- Joins a vacuum pump's head to its motor, encloses the coupling and lets out the cooling air.
- Datum: head face and shaft axis; angles anticlockwise from the right, seen from the motor.
- Head: six M8 on 137 mm radius from 30°; two 6 mm dowels on 138.5 mm at 38° and 218°.
- Rear cowl: four 4.2 mm screws on 143.5 mm radius from 45°.
- Motor face at 82 mm: 80 mm spigot, four M6 on a 100 mm circle from 45°, 11 kg, 5 Nm.
- Inside: a 195 mm fan from 15 to 32 mm, turning clockwise seen from the motor and blowing forward.
- A removable vented cover 82 mm wide at 126°, two M5 on 130 mm radius, 14° either side.
- Supports: M8 at 75 mm either side, 113 mm below the axis on the flange front and 75 mm below on the motor face.
- An M8 eye on top lifts all 34 kg.
- Indoors; 1,000 a year.

This shape has to be stiff, open to air and accurate at both ends, so it is one A356 gravity die casting, with the fits machined and masked from the powder coat.

A 14 mm flange of 150 mm radius takes the head. A cone with a wall of about 6 mm narrows to a neck of 95 mm radius behind the motor. At 32 mm its inside radius is still 102 mm, almost 5 mm clear of the fan.

Thirty slots, 6 mm wide, send the air along the motor. They run parallel to the axis and end square at the neck, so the die forms them without side cores. The fan sets their width: its blades pass about 10.5 mm behind the cone's outer face, and ISO 13857 asks for 10 mm behind a slot of up to 6 mm. Slots of 7.5 mm would need 20 mm and let a fingertip reach the blades. The narrower ones cost the air a fifth of that opening. The cover lies over the same fan, so its designer is asked to narrow its slots from 7.5 to 6 mm too.

Motor screws go in from inside, with 8 mm of wall under their heads. One dowel sits in a round hole and the other in a radial slot, so small errors in spacing don't bind. Two cast legs bring the front support threads out beside the neck. The eye screws into a thick pad with a flat seat. A raised arrow on the flange shows the rotation.

CAD program (CadQuery, mm):

```python
"""Frame."""

from math import atan2, cos, degrees, hypot, radians, sin, tan
import cadquery as cq

AXIS_HEIGHT = 200
STOCK = 1
DRAFT = 1
RIB_DRAFT = 2
THREAD_PITCH = {4: 0.7, 5: 0.8, 6: 1, 8: 1.25}
THREAD_L = {4: 11, 5: 11, 6: 17, 8: 17}
CLEAR = {4: 4.5, 5: 5.5, 6: 6.6, 8: 9, 10: 11}
COUNTERBORE = {4: 7.5, 4.2: 9, 5: 10, 6: 14, 8: 15}
BOLT_R = 137
DOWEL_R = 138.5
DOWEL_ANGLE = 38
DOWEL_D = 6
DOWEL_L = 16
DOWEL_SLIP, DOWEL_SLOT = 6.02, 6.6  # a round hole and a radial slot slip over the dowels fixed in the head
FRAME_R, FLANGE_T, CONE_R, NECK_R, NECK_FOOT, NECK_Z, FRAME_L, CONE_WALL, END_WALL = 150, 14, 119, 95, 42, 59, 82, 7, 8
SLOT_W, SLOT_R, SLOT_FOOT, SLOT_STEP = 6, 111, 28.5, 8  # any wider, and a fingertip could reach the fan
COVER_ANGLE = 126
COVER_W = 82
COVER_SEAT = 7
FRAME_SLOTS = [a for first, n in ((48, 4), (-32, 9), (156, 8), (238, 9)) for a in range(first, first + n * SLOT_STEP, SLOT_STEP)]
EYE_Z, EYE_SEAT, EYE_DEPTH, PAD_W = 41, 117, 31, 27
FRAME_SCREW_SEAT = 6
COWL_SCREW_SEAT = 3
ARROW_R, ARROW_TIP, ARROW_BARB, ARROW_TAIL, ARROW_W, ARROW_H = 143.5, 156, 160.5, 185, 2.5, 0.8
SPIGOT_D, MOTOR_PCD = 80, 100  # IEC 80 B14
COWL_SCREW_R = 143.5
BASE_H = 30
FOOT_H = 10  # from the floor to the base under the pump
DECK = FOOT_H + BASE_H
BRACKET_X = 96
BRACKET_HOLE = 21
FLANGE_TAB = 47
LEG_TAB = 85
LEG_W = 20


def polar(r, angle):
    return r * cos(radians(angle)), r * sin(radians(angle))


def ring_of(r, count, first=0):
    return [polar(r, first + k * 360 / count) for k in range(count)]


BOLTS = ring_of(BOLT_R, 6, 30)
DOWELS = ring_of(DOWEL_R, 2, DOWEL_ANGLE)
MOTOR_SCREWS = ring_of(MOTOR_PCD / 2, 4, 45)
COWL_SCREWS = ring_of(COWL_SCREW_R, 4, 45)
COVER_SCREWS = [polar(130, COVER_ANGLE + side * 14) for side in (-1, 1)]
FRAME_FEET, FRAME_LEGS = ([(side * (BRACKET_X - BRACKET_HOLE), DECK + tab - AXIS_HEIGHT) for side in (-1, 1)] for tab in (FLANGE_TAB, LEG_TAB))


def at(z):
    return cq.Workplane("XY", origin=(0, 0, z))


def about_z(body, angle):
    return body.rotate((0, 0, 0), (0, 0, 1), angle)


def frame_outside():
    return (
        cq.Workplane("XZ")
        .moveTo(0, -STOCK)
        .lineTo(FRAME_R, -STOCK)
        .lineTo(FRAME_R - 0.3, FLANGE_T - 1.5)
        .radiusArc((FRAME_R - 1.8, FLANGE_T), -1.55)
        .lineTo(CONE_R + 2, FLANGE_T)
        .radiusArc((CONE_R - 1, FLANGE_T + 1.8), 3.4)
        .lineTo(NECK_R, NECK_Z)
        .lineTo(NECK_R - 1, FRAME_L - 3)
        .radiusArc((NECK_R - 5, FRAME_L + STOCK), -4.3)
        .lineTo(0, FRAME_L + STOCK)
        .close()
        .revolve(360, (0, 0, 0), (0, 1, 0))
    )


def frame_inside():
    return (
        cq.Workplane("XZ")
        .moveTo(0, -STOCK)
        .lineTo(CONE_R - CONE_WALL + 1, -STOCK)
        .lineTo(CONE_R - CONE_WALL, FLANGE_T)
        .lineTo(NECK_R + 2, NECK_FOOT)
        .lineTo(NECK_R - CONE_WALL + 0.5, NECK_FOOT + 1)
        .lineTo(NECK_R - CONE_WALL - 0.5, FRAME_L - END_WALL - 5)
        .radiusArc((NECK_R - CONE_WALL - 4.5, FRAME_L - END_WALL - STOCK), -4.3)
        .lineTo(0, FRAME_L - END_WALL - STOCK)
        .close()
        .revolve(360, (0, 0, 0), (0, 1, 0))
    )


def neck():
    return at(0).circle(NECK_R + 1.5).extrude(FRAME_L, taper=DRAFT)


def vents(angles):
    """Slots through the cone, drawn along the axis and cut off square at the neck."""
    top = NECK_Z + 1
    deep, shallow = (
        at(top).center((80 + r) / 2, 0).slot2D(r - 80, SLOT_W).extrude(z - top, taper=DRAFT)
        for r, z in ((SLOT_R - 3, FLANGE_T), (SLOT_R, SLOT_FOOT))
    )
    vent = shallow.union(deep).cut(neck()).val()
    return cq.Compound.makeCompound([about_z(vent, a) for a in angles])


def cover_window():
    top = NECK_Z + 1
    window = at(top).center(110, 0).rect(100, COVER_W + 2).extrude(COVER_SEAT + STOCK - top, taper=DRAFT)
    return about_z(window.cut(neck()), COVER_ANGLE)


def rotation_arrow():
    inner, outer = ARROW_R - ARROW_W / 2, ARROW_R + ARROW_W / 2
    slope = ARROW_H * tan(radians(10))
    head = (
        at(FLANGE_T)
        .polyline([polar(inner - ARROW_W, ARROW_BARB), polar(ARROW_R, ARROW_TIP), polar(outer + ARROW_W, ARROW_BARB)])
        .close()
        .extrude(ARROW_H, taper=10)
    )
    ring = (
        cq.Workplane("XZ")
        .polyline([(inner, FLANGE_T), (outer, FLANGE_T), (outer - slope, FLANGE_T + ARROW_H), (inner + slope, FLANGE_T + ARROW_H)])
        .close()
        .revolve(360, (0, 0, 0), (0, 1, 0))
    )
    # the shaft runs from inside the head to the tail
    sector = (
        at(FLANGE_T)
        .polyline([polar(130, ARROW_BARB - 1), polar(160, ARROW_BARB - 1), polar(160, ARROW_TAIL), polar(130, ARROW_TAIL)])
        .close()
        .extrude(ARROW_H, taper=10)
    )
    return head.union(ring.intersect(sector))


def pad(width, height, y, z0, z1):
    return (
        cq.Workplane("XY", origin=(0, y, z0))
        .sketch()
        .rect(width, height)
        .vertices()
        .fillet(4)
        .finalize()
        .extrude(z1 - z0, taper=RIB_DRAFT)
    )


def leg(x, y):
    start, end = NECK_R - LEG_W, hypot(x, y) + LEG_W / 2
    body = at(FLANGE_T).center((start + end) / 2, 0).slot2D(end - start, LEG_W).extrude(FRAME_L + STOCK - FLANGE_T, taper=DRAFT)
    return about_z(body, degrees(atan2(y, x)))


def frame_casting():
    frame = (
        frame_outside()
        .union(pad(PAD_W + 2, 40, EYE_SEAT + 2.5 - 20, FLANGE_T, EYE_Z + 12))  # seat of the lifting eye
        .union(pad(PAD_W + 1, 26, 92, FLANGE_T + 20, 67))
    )
    for x, y in FRAME_LEGS:  # legs
        frame = frame.union(leg(x, y))
    return frame.union(rotation_arrow()).cut(frame_inside()).cut(cover_window()).cut(vents(FRAME_SLOTS))


cover_seat = at(COVER_SEAT).center(130, 0).rect(60, COVER_W).extrude(FLANGE_T - COVER_SEAT)
eye_seat = at(EYE_Z - 12).center(0, EYE_SEAT + 3).rect(40, 6).extrude(NECK_Z - EYE_Z + 12)

frame = frame_casting().intersect(at(0).circle(200).extrude(FRAME_L)).cut(about_z(cover_seat, COVER_ANGLE))

# motor end
frame = (
    frame.copyWorkplane(at(NECK_Z))
    .circle(SPIGOT_D / 2)
    .cutBlind(FRAME_L - NECK_Z)
    .pushPoints(MOTOR_SCREWS)
    .circle(CLEAR[6] / 2)
    .cutBlind(FRAME_L - NECK_Z)
    .pushPoints(MOTOR_SCREWS)
    .circle(COUNTERBORE[6] / 2)
    .cutBlind(FRAME_L - END_WALL - NECK_Z)
)

# flange
frame = (
    frame.copyWorkplane(at(FLANGE_T))
    .pushPoints(BOLTS)
    .cboreHole(CLEAR[8], COUNTERBORE[8], FLANGE_T - FRAME_SCREW_SEAT)
    .pushPoints(DOWELS[:1])
    .hole(DOWEL_SLIP)
    .pushPoints(DOWELS[1:])
    .slot2D(DOWEL_SLOT, DOWEL_SLIP, DOWEL_ANGLE)
    .cutBlind(-FLANGE_T)
    .pushPoints(DOWELS)
    .circle((DOWEL_D + 2) / 2)
    .cutBlind(DOWEL_L / 2 - FLANGE_T)
    .pushPoints(COWL_SCREWS)
    .cboreHole(CLEAR[4], COUNTERBORE[4.2], FLANGE_T - COWL_SCREW_SEAT)
    .pushPoints(COVER_SCREWS)
    .hole(5)
    .pushPoints(FRAME_FEET)
    .hole(8)
)

# blind threads in the legs, drilled two pitches deeper
frame = (
    frame.copyWorkplane(at(FRAME_L))
    .pushPoints(FRAME_LEGS)
    .cboreHole(round(8 - THREAD_PITCH[8], 1), 8, THREAD_L[8], THREAD_L[8] + 2 * THREAD_PITCH[8])
)

# lifting eye
frame = (
    frame.cut(eye_seat)
    .copyWorkplane(cq.Workplane("XZ", origin=(0, EYE_SEAT, EYE_Z)))
    .circle(8 / 2)
    .cutBlind(EYE_DEPTH)
)

result = frame
```
